- A lead screw's thread runs out right behind its thrust bearings and leaves no shoulder for them. This part provides one.
- Shaft seat: 10.02 mm, ending at the thread. The thread has eight starts, 12.7 over the crests and 10.1 at the root. Up to 8 mm of seat can be had between bearing and thread.
- Bearing: inner ring 10 bore, 13.8 over the ring; it must be held square.
- A fixed lip with a 15 mm bore surrounds the shaft from 0.5 to 2.5 behind the bearing.
- Loads: 1.5 kN clamping from a lock nut, plus 670 N thrust.
- It turns with the screw at 600 rpm, indoors. 100 a year.

The ring needs a broad, square face, and the lip limits how large it can be. An outside diameter of 14 mm runs 0.5 mm clear of the lip and, inside its chamfer, leaves a face 13.4 mm across for the 13.8 mm ring.

The bore is 10 mm, 0.02 mm under the seat, and the collar is shrunk on. Heated to 250 °C, the bore grows about 10 × 12e-6 × 230 = 0.028 mm and slips over. It is pushed hard against the thread's ends, so the thrust doesn't depend on the shrink fit. Those ends offer about 20 mm², which puts 2,170 / 20 = 109 MPa on them.

I turn it from C45 bar, 6 mm long, and blacken it. Bore and bearing face are cut in one chucking, which makes them square. The bore's chamfers are only 0.15 mm, as anything larger would eat into the narrow contact with the thread.

The model, in CadQuery:

```python
"""Collar. Shrunk on at 250 C, hard against the ends of the thread."""

import cadquery as cq

SMALL_LEAD_IN = 0.3
JOURNAL_D = 10
COLLAR_D, COLLAR_L, COLLAR_EDGE = 14, 6, 0.15  # the inner rings' shoulder, as the thread's root leaves none

result = (
    cq.Workplane("XY")
    .circle(COLLAR_D / 2)
    .circle(JOURNAL_D / 2)
    .extrude(COLLAR_L)
    .edges(cq.selectors.RadiusNthSelector(-1))
    .chamfer(SMALL_LEAD_IN)
    .edges(cq.selectors.RadiusNthSelector(0))
    .chamfer(COLLAR_EDGE)
)
```
